At each side of a bale clamp's welded frame, a bracket anchors the M24 end stud of a hydraulic cylinder, which pulls along its axis with 23.6 kN and pushes with 13.7 kN. From the back plane of the frame's two 15 mm beams and the frame's mid-height, the stud's axis lies 44.5 mm forward and 42 mm up, the beams leave a gap of 190 mm centred on mid-height, and the truck's carriage is 50.5 mm behind. A support bar on the carriage, along which the frame shifts sideways, starts 35.5 mm behind the plane and 143 mm above mid-height. A moving lug sweeps past from 10 to 74 mm below mid-height, reaching back to 21.5 mm ahead of the plane, and sliding carriers, which reach back as far, pass 77.5 mm above and 77.5 mm below mid-height. That is one side; at the other the same bracket is turned upside down, and its stud and lug lie as far the other way from mid-height. The stud must be free to swivel slightly, and 400 brackets are needed a year.

The cylinder pulls square to the bracket, so the plate bends between the eye and the beams. I use 25 mm plate of 450 HB. Where the 56 mm wide eye arm meets the body, the stress is 23,600 x 27 / (56 x 25² / 6) = 109 MPa, and 6 mm radii ease the corners.

The body fits between the beams with 0.5 mm at each end for welding. Behind them it is 300 mm high, so it laps each beam by 55 mm and the pull doesn't rest on the butt welds alone. It stops 13 mm short of the carriage. The 25 mm chamfers on its back corners clear the support bar by 11 mm, whichever way up the bracket is.

Only the eye reaches far forward of the beams. The rest ends 17.5 mm ahead of the back plane, 4 mm clear of the passing lug and carriers. The 26 mm hole gives the stud 2 mm of play for its swivel.

The outline is flat, so it is laser cut. Plate this hard is preheated before welding.

The part in FreeCAD (millimetres):

```python
"""Upright.

y = 0 lies 107.5 mm ahead of the beams' back plane, and +y points to the truck.
z = 0 is the frame's mid-height. The cylinder's base bears on the face at x = 0.
"""

import FreeCAD as App
import Part
from FreeCAD import Vector

RAIL_SPAN = 315
HEAD_T = 22
RAIL_D = 45
BEAM_H = 125
BEAM_T = 15
BEAM_GAP, WELD_GAP = RAIL_SPAN - BEAM_H, 0.5
UPRIGHT_T = 25
UPRIGHT_FRONT, UPRIGHT_BACK, UPRIGHT_H, UPRIGHT_EYE_R = 90, 145, 300, 28
ROOT_T, SPACER_T = 25, 6
CARRIER_D = 55
CARRIER_Y = ROOT_T + SPACER_T
RAIL_Y = CARRIER_Y + (CARRIER_D - HEAD_T) / 2
BEAM_Y = RAIL_Y + RAIL_D
BEAM_BACK = BEAM_Y + BEAM_T
CYL_Y, CYL_OFF = 63, 42
BASE_STUD_D = 24
STUD_PLAY = 2


def cross_edges(shape, y, heights):
    """The edges along x at y and the given heights."""
    middles = [Vector(-UPRIGHT_T / 2, y, z) for z in heights]
    return [
        e for e in shape.Edges
        if any(e.CenterOfMass.distanceToPoint(m) < 0.01 for m in middles)
    ]


back = Part.makeBox(
    UPRIGHT_T, UPRIGHT_BACK - BEAM_BACK, UPRIGHT_H,
    Vector(-UPRIGHT_T, BEAM_BACK, -UPRIGHT_H / 2),
)
back = back.makeChamfer(
    25, cross_edges(back, UPRIGHT_BACK, (-UPRIGHT_H / 2, UPRIGHT_H / 2))
)

web_h = BEAM_GAP - 2 * WELD_GAP
web = Part.makeBox(
    UPRIGHT_T, BEAM_BACK - UPRIGHT_FRONT, web_h,
    Vector(-UPRIGHT_T, UPRIGHT_FRONT, -web_h / 2),
)

eye_bottom, eye_top = CYL_OFF - UPRIGHT_EYE_R, CYL_OFF + UPRIGHT_EYE_R
p1 = Vector(-UPRIGHT_T, UPRIGHT_FRONT, eye_top)
p2 = Vector(-UPRIGHT_T, CYL_Y, eye_top)
p3 = Vector(-UPRIGHT_T, CYL_Y - UPRIGHT_EYE_R, CYL_OFF)
p4 = Vector(-UPRIGHT_T, CYL_Y, eye_bottom)
p5 = Vector(-UPRIGHT_T, UPRIGHT_FRONT, eye_bottom)
eye_outline = Part.Wire([
    Part.LineSegment(p1, p2).toShape(),
    Part.Arc(p2, p3, p4).toShape(),
    Part.LineSegment(p4, p5).toShape(),
    Part.LineSegment(p5, p1).toShape(),
])
eye = Part.Face(eye_outline).extrude(Vector(UPRIGHT_T, 0, 0))

stud_hole = Part.makeCylinder(
    (BASE_STUD_D + STUD_PLAY) / 2, UPRIGHT_T,
    Vector(-UPRIGHT_T, CYL_Y, CYL_OFF), Vector(1, 0, 0),
)

upright = back.multiFuse([web, eye]).removeSplitter()

# the corners where the eye meets the front edge
eye_corners = cross_edges(upright, UPRIGHT_FRONT, (eye_bottom, eye_top))

upright = upright.makeFillet(6, eye_corners).cut(stud_hole)

result = upright
Part.show(result)
```
